A servo turns the robot's head through a pair of spur gears, and this is the one on the servo. The other gear has 36 teeth, module 1.5, 20 degree pressure angle and 8 mm face width. Its axis is 54 mm from the servo's.

The servo has a round aluminium horn, 20 mm in diameter, with four M3 threads on a 14 mm circle. The horn's own centre screw stands proud of its face with a head 5.5 mm across and 3 mm high.

A slip clutch on the other gear limits the torque to 1.3 N m. The head moves at up to 60 degrees a second, back and forth, in a quiet room, and nobody will oil the teeth. Allow about 0.25 mm of backlash in the pair. Twelve robots a year, one gear each.

An axis distance of 54 mm at module 1.5 means 72 teeth in all, so this gear also has 36 and the ratio is 1:1.

PA12 runs quietly without oil, and powder printing makes the teeth without a cutter or a mould, which suits 12 a year. At 1.3 N m the tooth force is 1.3 / 0.027 = 48 N. Over the 8 mm face that bends a tooth with about 11 MPa, low for this nylon.

Each tooth is 0.125 mm thinner than nominal at the pitch circle, which is half the pair's backlash.

The gear is a plain disc without a hub, since the horn already centres on the servo. Four 3.4 mm holes take M3 screws into the horn, and a 7 mm hole in the middle clears the horn screw's head and lets a key reach it.

CAD program (CadQuery, mm):

```python
"""Servo gear."""

import math
import cadquery as cq

CLEAR = {3: 3.4, 4: 4.5, 5: 5.5, 6: 6.6, 8: 9}  # ISO 273 clearance holes
GEAR_MODULE, GEAR_TEETH, GEAR_W, GEAR_BACKLASH = 1.5, 36, 8, 0.25
HORN_PCD = 14


def sin(degrees):
    return math.sin(math.radians(degrees))


def cos(degrees):
    return math.cos(math.radians(degrees))


def polar(radius, degrees):
    return radius * cos(degrees), radius * sin(degrees)


def circle_of(pcd, count, start=0):
    return [polar(pcd / 2, start + 360 * k / count) for k in range(count)]


def gear_outline():
    """Involute teeth of 20 degrees, with one tooth on +x."""
    pitch_r = GEAR_MODULE * GEAR_TEETH / 2
    base_r, tip_r, root_r = pitch_r * cos(20), pitch_r + GEAR_MODULE, pitch_r - 1.25 * GEAR_MODULE

    def involute(r):
        pressure = math.acos(min(1, base_r / r))
        return math.degrees(math.tan(pressure) - pressure)

    half = 90 / GEAR_TEETH - math.degrees(GEAR_BACKLASH / 4 / pitch_r) + involute(pitch_r)
    radii = [root_r + (tip_r - root_r) * k / 5 for k in range(6)]
    outline = cq.Workplane("XY").moveTo(*polar(root_r, -half))
    for tooth in range(GEAR_TEETH):
        middle, following = (360 * k / GEAR_TEETH for k in (tooth, tooth + 1))
        rising = [polar(r, middle - half + involute(r)) for r in radii]
        falling = [polar(r, middle + half - involute(r)) for r in reversed(radii)]
        outline = (
            outline.spline(rising[1:], includeCurrent=True)
            .lineTo(*falling[0])
            .spline(falling[1:], includeCurrent=True)
            .lineTo(*polar(root_r, following - half))
        )
    return outline.close()


result = (
    gear_outline()
    .extrude(GEAR_W)
    .faces(">Z")
    .workplane(origin=(0, 0, 0))
    .hole(7)  # way to the horn's screw
    .pushPoints(circle_of(HORN_PCD, 4))
    .hole(CLEAR[3])
)
```
